A tool shaft in a robot arm is turned by a servo through two belts and an intermediate shaft. One part must carry both servo and intermediate shaft. Datum: the arm's joint axis, x toward the tool shaft at (175, 0).
- Servo, shaft down, at (54.0, −26.5): 30 mm pilot, two M4 screws on a 46 mm circle.
- Bearing housing of the 8 mm intermediate shaft, standing on top at (102.1, −26.5): three M3 screws on a 30 mm circle. Its lower bearing, 16 mm outside with an inner ring of 10.6 mm, is open to below. The housing shifts 0.5 mm to tension the first belt.
- Second belt, below: pulls 131 N toward the tool shaft and needs 1.5 mm of adjustment each way.
- Three M4 posts at (40, −52), (79, −5), (117, −48).
- A motor ends at x = 30, a neighbouring plate begins at y = 1.5, and the cover's wall is at y = −59 near x = 50.
- Yearly need: four.

Two belts need two adjustments, made in the right order. The first belt is set by shifting the bearing housing on this plate. A shift of 0.5 mm away from the servo also brings the housing 0.5 × cos 20° = 0.47 mm nearer the tool shaft and slackens the second belt, so the second must be set afterwards, each time. It is set by moving the whole plate, with servo and housing together, so the first stays tight.

For that the plate has three slots over the posts, 5 mm wide and 7 mm long, all pointing along the second belt. They allow 1.5 mm each way. With the housing shifted 0.5 mm, 0.47 mm of that only makes good the shift, and 1.5 − 0.47 = 1.03 mm is left for the second belt: the need of 1.5 mm is missed. The slots must become 8 mm long, which allows (8 − 4) / 2 = 2 mm each way and leaves 1.53 mm. The outline must then start at x = 32.5, to stay 32.5 − 2 × cos 20° − 30 = 0.6 mm clear of the motor.

It is laser-cut from 4.76 mm mild steel and tapped for both servo and housing. The servo's pilot gets a 30.3 mm hole. Under the housing the hole is 13 mm: wide enough for the turning inner ring, also when shifted, and narrow enough to keep the 16 mm outer ring from dropping out.

The outline starts at x = 32 and follows the curved cover, so it touches neither motor nor wall at the ends of its travel.

The model, in build123d:

```python
"""Spin plate."""

import math
from functools import cache
from build123d import *

LINK_2 = 175
UP = (Align.CENTER, Align.CENTER, Align.MIN)
CUT = Mode.SUBTRACT
CENTRE = [(0, 0)]


def polar(radius, angle, at=(0, 0)):
    return at[0] + radius * math.cos(math.radians(angle)), at[1] + radius * math.sin(math.radians(angle))


def bolt_circle(diameter, count, start=0, at=(0, 0)):
    return [polar(diameter / 2, start + 360 * k / count, at) for k in range(count)]


def rod(diameter, low, high, at=CENTRE, plane=Plane.XY, mode=Mode.ADD):
    """Round bosses from low to high along the plane's normal."""
    with Locations(*[plane.location * Pos(x, y, low) for x, y in at]):
        Cylinder(diameter / 2, high - low, align=UP, mode=mode)


def bore(diameter, low, high, at=CENTRE, plane=Plane.XY):
    rod(diameter, low, high, at, plane, CUT)


def layer(sketch, low, high, plane=Plane.XY, mode=Mode.ADD, taper=0):
    """Extrudes a sketch from low to high along the plane's normal."""
    extrude(sketch.moved(plane.offset(low).location), amount=high - low, dir=plane.z_dir, taper=taper, mode=mode)


def outline(points, radius=0):
    """A closed sketch; a third number in a point rounds that corner."""
    with BuildSketch(mode=Mode.PRIVATE) as shape:
        with BuildLine():
            Polyline(*[p[:2] for p in points], close=True)
        make_face()
        for p in points:
            if r := (p[2] if len(p) > 2 else radius):
                fillet(shape.vertices().sort_by_distance((*p[:2], 0))[0], r)
    return shape.sketch


def path(*stops):
    """A closed sketch through the stops; a pair of points is an arc through the first to the second."""
    with BuildSketch(mode=Mode.PRIVATE) as shape:
        with BuildLine():
            here = stops[0]
            for stop in stops[1:]:
                if isinstance(stop[0], tuple):
                    ThreePointArc(here, *stop)
                    here = stop[1]
                else:
                    Line(here, stop)
                    here = stop
            if math.dist(here, stops[0]) > 1e-6:
                Line(here, stops[0])
        make_face()
    return shape.sketch


def link_shape(a, ra, b, rb):
    """Two circles and their common tangents."""
    way = math.degrees(math.atan2(b[1] - a[1], b[0] - a[0]))
    side = math.degrees(math.acos((ra - rb) / math.dist(a, b)))
    return path(polar(ra, way + side, a), (polar(ra, way + 180, a), polar(ra, way - side, a)), polar(rb, way - side, b), (polar(rb, way, b), polar(rb, way + side, b)))


SERVO = {60: dict(flange=7, pcd=70, pilot=50, step=3, shaft=14, length=30), 40: dict(flange=5, pcd=46, pilot=30, step=2.5, shaft=8, length=25)}


def servo_holes(frame):
    return bolt_circle(SERVO[frame]["pcd"], 4 if frame == 60 else 2, 45)


QUILL = (LINK_2, 0)
PLATE_T = 4.76
BELTS = {"Lift belt": (3, 106, 48, 32, 9), "Spin belt": (3, 94, 64, 16, 15), "Spin motor belt": (3, 61, 40, 16, 9)}  # pitch, teeth, driven and driving pulley, width
SPIN_WAY = 200
SPIN_POSTS = [(40, -52), (79, -5), (117, -48)]
IDLER_SCREWS = bolt_circle(30, 3, 60)


def pitch_radius(pitch, teeth):
    return pitch * teeth / (2 * math.pi)


@cache
def belt_span(name):
    """Distance between the pulleys, and the runs' angle to it."""
    pitch, teeth, big, small, _ = BELTS[name]
    r1, r2, span = pitch_radius(pitch, big), pitch_radius(pitch, small), pitch * teeth / 3
    for _ in range(30):
        a = math.asin((r1 - r2) / span)
        span = (pitch * teeth - r1 * (math.pi + 2 * a) - r2 * (math.pi - 2 * a)) / (2 * math.cos(a))
    return span, a


IDLER = polar(belt_span("Spin belt")[0], SPIN_WAY, QUILL)
SPIN_MOTOR = polar(belt_span("Spin motor belt")[0], 180, IDLER)


def shifted(points, by):
    return [(x + by[0], y + by[1]) for x, y in points]


def plate_slots(posts, way, low, high):
    for at in posts:
        layer(link_shape(polar(1, way, at), 2.5, polar(-1, way, at), 2.5), low, high, mode=CUT)


with BuildPart() as plate:
    layer(outline([(32, -56.2), (50, -57.8), (56, -54), (121, -54), (125, -45), (125, -15), (118, -5), (86, 0), (70, 0), (62, -4), (32, -4)], 3), 0, PLATE_T)
    bore(SERVO[40]["pilot"] + 0.3, 0, PLATE_T, [SPIN_MOTOR])
    bore(4, 0, PLATE_T, shifted(servo_holes(40), SPIN_MOTOR))
    bore(13, 0, PLATE_T, [IDLER])
    bore(3, 0, PLATE_T, shifted(IDLER_SCREWS, IDLER))
    plate_slots(SPIN_POSTS, SPIN_WAY, 0, PLATE_T)

result = plate.part
```
